Inside a rack's telescoping side beam, this member links two sleeves and sets the depth, with 14 Nm of bending at each joint at the longest setting. The sleeves are 60 high and 21 deep inside, and their open ends stand 0 to 228.6 mm from the beam's middle in 25.4 steps; each has nine columns, 25.4 apart, of paired bolt holes, 34 apart in height, the first 12.7 in from its open end with a 12 × 17 window between the pair, and M8 bolts enter from outside only. A nut 14.2 across sits on each sleeve's web at mid-height, 264.4 from the middle when the sleeves meet, the setting must be readable in the first window, and the shop will need 16,000 a year, powder coated like the sleeves.

Sliding fit comes first. A lipped channel 59 × 20 mm leaves 1 mm each way in bare steel, and at least 0.6 mm after four coats of up to 0.1 mm. It is 2 mm DC01, turret punched and folded on a brake, lips first.

A length of 558.8 mm keeps a 50.8 mm lap at the longest setting. Three pairs of countersunk holes at each end, 215.9, 241.3 and 266.7 mm from the middle, take flush M8 rivet nuts. Four bolts then fit at every step but the shortest, where only one pair lines up. On four bolts, 14 Nm / (4 × 21.2 mm) is about 165 N each.

Each end of the web is forked, 16 mm wide and 25.4 mm deep, to pass the sleeve's nut. A sleeve pushed in alone stops on that nut 3.3 mm beyond its shortest setting; pushed in together, the two sleeves meet first.

Stamped ticks 0.2 mm deep, one per step, appear in the first window.

CAD program (CadQuery, mm):

```python
"""Centre section. Origin: the middle of the web's outside."""

import cadquery as cq

T = 2
R = 1.5
STEP = 25.4
LAST_INDEX = 9
SLEEVE_W = 25
SLEEVE_H = 64
LOCK_ROWS = 34
PLAY = 1                                    # in the sleeve, before coating
CENTRE_W, CENTRE_H, CENTRE_LIP = SLEEVE_W - 2 * T - PLAY, SLEEVE_H - 2 * T - PLAY, 10
CENTRE_L = 2 * (LAST_INDEX + 2) * STEP      # it laps two steps at the last index
NUT_Y = [(LAST_INDEX + 0.5 + i) * STEP for i in (-1, 0, 1)]         # the outer pair serves the last index
SLOT_W, SLOT_L = 16, STEP                   # each end is forked to pass the bond nut
TICK_Y = [(i + 0.5) * STEP for i in range(LAST_INDEX + 1)]          # index marks, read in the first window; their numbers are printed
TICK_L, TICK_W, TICK_DEPTH = 10, 1, 0.2
NUT_D = 11
NUT_HEAD = 12


def channel(w, h, lip, length):
    """A lipped channel along y, with the outside of its web on x = 0."""
    outside = cq.Workplane("YZ").rect(length, h).extrude(-w).edges("|Y").fillet(R + T)
    inside = (
        cq.Workplane("YZ", origin=(-T, 0, 0))
        .rect(length, h - 2 * T)
        .extrude(-(w - 2 * T))
        .edges("|Y")
        .fillet(R)
    )
    mouth = cq.Workplane("YZ", origin=(-w, 0, 0)).rect(length, h - 2 * lip).extrude(T)
    return outside.cut(inside).cut(mouth)


web = cq.Workplane("YZ")

centre = (
    channel(CENTRE_W, CENTRE_H, CENTRE_LIP, CENTRE_L)
    .copyWorkplane(web)
    .pushPoints([(s * y, z) for s in (-1, 1) for y in NUT_Y for z in (-LOCK_ROWS / 2, LOCK_ROWS / 2)])
    .cskHole(NUT_D, NUT_HEAD, 90, depth=T)
    .copyWorkplane(web)
    .pushPoints([(-CENTRE_L / 2, 0), (CENTRE_L / 2, 0)])
    .slot2D(2 * SLOT_L, SLOT_W)
    .cutBlind(-T)
    .copyWorkplane(web)
    .pushPoints([(s * y, 0) for s in (-1, 1) for y in TICK_Y])
    .rect(TICK_W, TICK_L)
    .cutBlind(-TICK_DEPTH)
)

result = centre
```
